- Carries a robot's mist head and leads the fog up into it. 300 a year.
- Datum: centre of the foot, which rests on a collar's flat top.
- Fixing: four M4 screws from below, at radius 39, 45 degrees off the axes, through 10 mm metal spacers that end at the foot.
- Riser below: a 49.6 mm pipe end with an O-ring. It stands 19 mm under the foot and must slide up that far for service. The collar's hole round it is 56 mm, with a 1 mm chamfer at its top edge.
- Head above: seam 74 mm up; outside radius 91, inside 88.5; bonded on.
- Small gate marks stand on the collar's top at radius 39, on one axis, and on the head's rim, 51 degrees from an axis.
- Load: up to 140 N sideways, 100 mm up; more would tip the robot.
- Wet fog of dilute disinfectant inside.

The neck is a visible trumpet with a pipe socket and screw points, so one ABS moulding pays even at 300 a year. It widens from 48 mm radius at the foot to 91 at the head, with a wall of about 2.5 mm.

Downward, a socket of 49.8 mm bore and 36 mm depth takes the riser's end. Its roof is level with the foot and has a 42 mm opening, so the riser can slide up the full 19 mm.

The four bosses hold heat-set inserts, because screws in bare plastic would not stand repeated service. The side load gives 140 × 100 = 14 N m. Over 55 mm between screw rows, that is about 127 N on each of two inserts. A push along a diagonal is worse: over the 78 mm between opposite screws, it puts about 180 N on one insert. Ribs tie the bosses to the wall.

On top, a 2.5 mm lip centres the head with 0.1 mm of play. Shallow pockets, 0.6 mm deep, clear the gate marks. The foot has four, so it may be turned by quarters.

The model, in FreeCAD:

```python
"""Neck."""

import FreeCAD as App
import Part
from FreeCAD import Vector
from math import cos, radians, sin, sqrt, tan

WALL = 2.5  # wall of the mouldings
DRAFT = 0.6  # of hidden moulded faces
INNER_R = WALL / 2
NECK_R, NECK_WAIST, NECK_H = 48, (59, 40), 74
NECK_SCREW_R, NECK_BOSS, NECK_RIB, NECK_INSERT = 39, (9, 8.5), 2, (5, 8)  # heat-set inserts M4, in bosses that are ribbed to the wall
HEAD_R = 91
GATE_RELIEF = (8, 0.6)  # width and depth of the neck's pockets for the gates' vestiges on collar and head
HEAD_GATE_ANGLE = 6  # of the gate on the head's rim, beyond 45 degrees from +x
OUTLETS = 4
RISER_BORE = 42
RISER_SOCKET = (50.1, 55, 16)
NECK_SOCKET = (49.8, 36)
Z = Vector(0, 0, 1)


def circle_of(count, r, start=0):
    return [Vector(r * cos(radians(start + 360 * k / count)), r * sin(radians(start + 360 * k / count)), 0) for k in range(count)]


def section_points(*points):
    return [Vector(px, 0, pz) for px, pz in points]


def corner_round(corner, far, circle, r):
    """Points of the fillet between the line from corner to far and the outside of the circle: on the line, midway, on the circle."""
    along = (far - corner).normalize()
    out = corner - circle.Center
    side = (out - along * out.dot(along)).normalize()
    start = out + side * r
    b = start.dot(along)
    t = -b + sqrt(b ** 2 - start.dot(start) + (circle.Radius + r) ** 2)
    centre = corner + side * r + along * t
    to_circle = (circle.Center - centre).normalize()
    return centre - side * r, centre + (to_circle - side).normalize() * r, centre + to_circle * r


NECK_BOSSES = circle_of(4, NECK_SCREW_R, 45)

lip, (x, z) = HEAD_R - WALL - 0.1, NECK_WAIST
(bore, depth), outside = NECK_SOCKET, RISER_SOCKET[1]
draft = depth * tan(radians(DRAFT))

# section in the XZ plane
outer = section_points((NECK_R, 0), NECK_WAIST, (HEAD_R - 1, NECK_H - 1.5))
rim = section_points((HEAD_R - 1, NECK_H - 1.5), (HEAD_R, NECK_H), (lip, NECK_H), (lip, NECK_H + WALL), (lip - 1.9, NECK_H + WALL))
inner = section_points((lip - 2, NECK_H - 1), (x - 2.2, z + 1.2), (NECK_R - WALL + 0.2, WALL))
base = section_points((RISER_BORE / 2, WALL), (RISER_BORE / 2, 0), (bore / 2, 0), (bore / 2 + draft, 1 - depth), (bore / 2 + 1.1, -depth),
                      (outside / 2 - draft, -depth), (outside / 2, 0), (NECK_R, 0))  # socket for the riser
inner_circle = Part.Arc(*inner).toShape().Curve
top_round = corner_round(inner[0], rim[-1], inner_circle, INNER_R)
floor_round = corner_round(inner[2], base[0], inner_circle, INNER_R)
section = Part.Wire([
    Part.Arc(*outer).toShape(),
    *Part.makePolygon(rim + [top_round[0]]).Edges,
    Part.Arc(*top_round).toShape(),
    Part.Arc(top_round[2], inner[1], floor_round[2]).toShape(),
    Part.Arc(*reversed(floor_round)).toShape(),
    *Part.makePolygon([floor_round[0]] + base).Edges,
])
neck = Part.Face(section).revolve(Vector(0, 0, 0), Z, 360)
socket_edges = [e for e in neck.Edges if isinstance(e.Curve, Part.Circle) and abs(e.Curve.Center.z) < 1e-4
                and min(abs(e.Curve.Radius - bore / 2), abs(e.Curve.Radius - outside / 2)) < 1e-4]
neck = neck.makeFillet(INNER_R, socket_edges)

# drafted bosses and their ribs
taper = NECK_BOSS[1] * tan(radians(DRAFT))
added = [Part.makeCone(NECK_BOSS[0] / 2 + taper, NECK_BOSS[0] / 2, NECK_BOSS[1], p + Z * WALL) for p in NECK_BOSSES]
rib_ends = []
for inset, height in ((0, WALL), (taper, WALL + NECK_BOSS[1])):
    x0, x1, y = NECK_SCREW_R + inset, NECK_R - 0.5 - inset, NECK_RIB / 2 - inset
    rib_ends.append(Part.makePolygon([Vector(x0, -y, height), Vector(x1, -y, height), Vector(x1, y, height),
                                      Vector(x0, y, height), Vector(x0, -y, height)]))
rib = Part.makeLoft(rib_ends, True, True)
added += [rib.rotated(Vector(0, 0, 0), Z, 45 + 360 * k / len(NECK_BOSSES)) for k in range(len(NECK_BOSSES))]
neck = neck.multiFuse(added).removeSplitter()

insert_depth = NECK_INSERT[1] + 1
removed = [Part.makeCylinder(NECK_INSERT[0] / 2, 2 * insert_depth, p - Z * insert_depth) for p in NECK_BOSSES]
# one lies over the collar's gate, however the neck is turned
removed += [Part.makeCone(GATE_RELIEF[0] / 2, GATE_RELIEF[0] / 2 - GATE_RELIEF[1], GATE_RELIEF[1], p)
            for p in circle_of(len(NECK_BOSSES), NECK_SCREW_R)]
# the head is glued on with its gate in this pocket
pocket = Part.makeBox(4 * WALL, GATE_RELIEF[0], GATE_RELIEF[1],
                      Vector(HEAD_R - 2 * WALL, -GATE_RELIEF[0] / 2, NECK_H - GATE_RELIEF[1]))
pocket = pocket.rotated(Vector(0, 0, 0), Z, 180 / OUTLETS + HEAD_GATE_ANGLE)
removed.append(pocket.cut(Part.makeCylinder(lip, 3, Vector(0, 0, NECK_H - 2))))
for tool in removed:
    neck = neck.cut(tool)

result = neck.removeSplitter()
Part.show(result)
```
